Where a wooden pen's barrel ends and its cap thread begins, a bright ring covers the joint. Measure outward from the barrel's end face.

- It is trapped between that face (brass tube, 9.2 to 10.32 mm across, with wood round it to 12.9 mm) and a threaded coupler.
- The coupler passes through it at 9.25 mm. Its clamping shoulder, 9.7 mm across, runs from 1.3 to 2.1 mm. From there to 4 mm, a bare 8.9 mm tool relief must be hidden. The 9.7 mm thread starts at 4 mm.
- The closed cap surrounds it: 13.2 mm inside from 0 to 1.3 mm, then 10.8 mm up to 4.2 mm. The cap stops elsewhere and must not touch the ring.
- Sweat and ink reach it.
- Needed: 200 a year.

A stepped ring follows the cap's stepped inside. The flange is 12.8 mm across and only 1 mm thick, which leaves 0.2 mm at its side and 0.3 mm before the cap's inner face at 1.3 mm. The step is 10.6 mm across, 0.1 mm a side inside the cap, and reaches 4 mm, so it covers the whole relief.

Inside, a 9.3 mm bore slips over the coupler. A 9.75 mm counterbore stops at 1.3 mm and leaves a floor for the shoulder to clamp. The sleeve round the relief is 0.43 mm thick, enough for a cover that carries no load.

It is turned from C360 brass, with bore and counterbore cut in one chucking so that they run true. The outer edges are rounded 0.6 and 0.3 mm before polishing and chrome plating.

CAD program (CadQuery, mm):

```python
"""Front trim ring."""

import cadquery as cq

PRESS = 0.05
SLIP = 0.05  # play of the trapped rings
BARREL_TUBE_BORE = 9.2
BARREL_SPIGOT_D = BARREL_TUBE_BORE + PRESS
THREAD_D = 9.7
TRIM_L, TRIM_FLANGE_L, TRIM_STEP_D, TRIM_FLANGE_R, TRIM_STEP_R = 4, 1.3, 10.6, 0.6, 0.3
FRONT_TRIM_D, FRONT_FLANGE_L = 12.8, 1  # it stays clear of the closed cap, which stops elsewhere
SHOULDER_D = THREAD_D
d = FRONT_TRIM_D
flange_l = FRONT_FLANGE_L

flange = cq.Workplane("XY").circle(d / 2).extrude(flange_l).faces(">Z").edges().fillet(TRIM_FLANGE_R)
step = cq.Workplane("XY").circle(TRIM_STEP_D / 2).extrude(TRIM_L).faces(">Z").edges().fillet(TRIM_STEP_R)

ring = (
    flange.union(step)
    .faces(">Z")
    .workplane()
    .cboreHole(BARREL_SPIGOT_D + SLIP, SHOULDER_D + SLIP, TRIM_L - TRIM_FLANGE_L)
)

result = ring
```
